- Outer skin on the left shoulder of a robot's printed nylon cover. It closes two weight-saving windows in the cover, up to 56 × 46, and takes the scrapes there.
- Coordinates: x from the middle, y aft, z up from the ground.
- Its outer face is flush with the covers before and behind: upright at x 195 from z 250 to 291, then sloping to x 135 at z 333, with a 7 mm outside radius between. The bed can be sunk to suit.
- Front seam: y -145 up to z 291, then to -132 at z 333. Rear seam: y -10 at z 250, 20 at z 291, 33 at z 333.
- A rail bracket stands on the slope. Its two 3.5 mm screws pass through into the cover at y -93 and -81, 24 down the slope from the top corner.
- Wet, silty, handled with bare hands. 25 a year.

One bend of 55 degrees gives the whole shape, so the panel is laser cut and folded from 0.91 mm 5052 and anodised. Metal resists scrapes better than painted nylon, and it bridges the windows with little weight.

The inside radius is 6.1 mm, which brings the outside to the 7 mm of the neighbouring covers. That is nearly seven times the thickness, so the sheet folds without cracking.

The panel is bonded to the cover all round the windows and needs no screws of its own. The edges stay inside the seams, by 0.3 mm at the front of the slope and up to about 4 mm at the rear of the bend, so they don't touch the next covers. The top edge stops 3 mm short of the deck corner.

Two 4 mm holes pass the bracket's screws, which clamp the panel as well. The cut edges are broken before anodising, because hands touch them.

The model, in OpenSCAD:

```openscad
// Left panel.

$fn = 96;
eps = 0.01;

SKIN = 0.91;
SCREW_CLEAR = 4;  // clearance hole of a 3.5 screw
CREASE_R = 7;
SHELL_X = 195;  // the flank
CREASE_Z = 291;  // its top
DECK_X = 135;
DECK_Z = 333;
SHOULDER_ANGLE = atan2(DECK_Z - CREASE_Z, SHELL_X - DECK_X);
PANEL_Z = 250;
PANEL_BEND = CREASE_R - SKIN;
PANEL_EDGE = polar(3, -SHOULDER_ANGLE);
BRACKET_Y = -87;
BRACKET_SCREW_DOWN = 24;
BRACKET_SCREW_Y = 6;

// The side panel's corners on its outer face
front = -144;
front_top = -132;
rear_foot = -11;
rear = 16.5;
rear_top = 31;

bend = 4;
top = BRACKET_SCREW_DOWN - 3;
low = BRACKET_SCREW_DOWN + bend - norm([SHELL_X - DECK_X, DECK_Z - CREASE_Z]);

function polar(radius, angle) = radius * [cos(angle), sin(angle)];

// A point just past b on the line from a.
function past(a, b) = b + (b - a) * eps;

// The shoulder's face, so far down from the deck; x runs along the robot.
module shoulder(y, down = BRACKET_SCREW_DOWN) {
    d = polar(down, -SHOULDER_ANGLE);
    translate([DECK_X + d[0], y, DECK_Z + d[1]])
        rotate([0, SHOULDER_ANGLE, 0])
            rotate([0, 0, 90])
                children();
}

// The section of a side panel: a sheet bent at the crease.
module flank() {
    turn = 90 - SHOULDER_ANGLE;
    steps = 24;
    centre = [SHELL_X - CREASE_R, CREASE_Z - CREASE_R * tan(turn / 2)];
    edge = [DECK_X, DECK_Z] + PANEL_EDGE;
    polygon(concat(
        [[SHELL_X, PANEL_Z]],
        [for (i = [0 : steps]) centre + polar(CREASE_R, turn * i / steps)],
        [edge, edge - polar(SKIN, turn)],
        [for (i = [steps : -1 : 0]) centre + polar(PANEL_BEND, turn * i / steps)],
        [[SHELL_X - SKIN, PANEL_Z]]
    ));
}

difference() {
    translate([0, rear_top, 0])
        rotate([90, 0, 0])
            linear_extrude(rear_top - front)
                flank();

    // The rear edge: crease, flank and shoulder
    translate([SHELL_X - 5, rear, 0])
        cube([105, 100 - rear, CREASE_Z + 5]);
    translate([SHELL_X - 2, 0, 0])
        rotate([90, 0, 90])
            linear_extrude(3)
                polygon([
                    past([rear, CREASE_Z - bend], [rear_foot, PANEL_Z]),
                    [100, PANEL_Z - 1],
                    [100, CREASE_Z - bend],
                    [rear, CREASE_Z - bend]
                ]);
    shoulder(0)
        translate([0, 0, -2])
            linear_extrude(3)
                polygon([
                    [rear, low - 2],
                    [100, low - 2],
                    [100, top + 1],
                    past([rear, low], [rear_top, top]),
                    [rear, low]
                ]);

    // The front edge of the shoulder
    shoulder(0)
        translate([0, 0, -2])
            linear_extrude(3)
                polygon([
                    past([front_top, top], [front, low]),
                    past([front, low], [front_top, top]),
                    [front - 1, top + 1]
                ]);

    // Bracket screws
    for (k = [-1, 1])
        shoulder(BRACKET_Y + k * BRACKET_SCREW_Y)
            translate([0, 0, -2])
                cylinder(d = SCREW_CLEAR, h = 3);
}
```
